At the front of a 207 kg tracked machine, each track runs round an idler wheel. This part joins the idler's bearing housing to the frame. Datum: the idler axis and the part's outer face.

- Housing: comes from the inner side, with an 80 mm spigot 10 mm long, a 105 mm flange and four M6 threads on a 93 mm circle, at 45° to the horizontal.
- Side beam: 80 mm high, centred on axis height; its inner wall lies in the datum face and its front end is 108 mm behind the axis.
- Cross tube: 60 mm square, butts on the inner face, centred 120 mm behind and 2 mm above the axis.
- Stiffener: 120 × 32 × 8 mm, lies flat on top, underside 62 mm above the axis.
- The track's guide horns pass 80 mm from the axis above, below and in front.
- Load: 4.8 kN rearward, 40 mm outside the datum face.
- Wet, gritty; 80 a year.

The track pulls outside the plate, so bending across its thickness governs. To the middle of a 12 mm plate the lever is 46 mm: 4.8 kN × 46 = 221 N m. Behind the housing the plate is 124 mm high, with a section modulus of 124 × 12² / 6 = 2,980 mm³, so the stress is 74 MPa, a third of the yield of S235.

The front is a 62 mm radius round the axis. That leaves 12 mm of metal outside the screw holes and 18 mm to the guide horns. The plate runs 152 mm back, which overlaps the beam by 44 mm and backs the whole end of the cross tube for welding.

Laser cutting gives the outline and the 80.3 mm hole for the spigot; the four 6.6 mm screw holes are drilled. The lower rear corner is cut off at a slant.

CAD program (CadQuery, mm):

```python
"""Idler plate."""

import cadquery as cq

IDLER_PLATE_T = 12
IDLER_PLATE_R = 62
IDLER_PLATE_REAR = -152
IDLER_SPIGOT = (80, 10)
IDLER_PCD = 93
CLEAR = {3: 3.4, 4: 4.5, 5: 5.5, 6: 6.6, 8: 9, 10: 11, 12: 13.5}


def make_idler_plate():
    r = IDLER_PLATE_R
    plate = (
        cq.Workplane("XY")
        .moveTo(0, r)
        .lineTo(IDLER_PLATE_REAR, r)
        .lineTo(IDLER_PLATE_REAR, -45)
        .lineTo(IDLER_PLATE_REAR + 22, -r)
        .lineTo(0, -r)
        .threePointArc((r, 0), (0, r))
        .close()
        .extrude(IDLER_PLATE_T)
    )
    lower_corners = cq.selectors.BoxSelector(
        (IDLER_PLATE_REAR - 1, -r - 1, -1),
        (IDLER_PLATE_REAR + 23, -44, IDLER_PLATE_T + 1),
    )
    plate = plate.edges("|Z").edges(lower_corners).fillet(10)
    plate = plate.edges("|Z").edges("<X").edges(">Y").fillet(6)
    return (
        plate.faces(">Z")
        .workplane(origin=(0, 0, 0))
        .hole(IDLER_SPIGOT[0] + 0.3)
        .polarArray(IDLER_PCD / 2, 45, 360, 4)
        .hole(CLEAR[6])
    )


result = make_idler_plate()
```
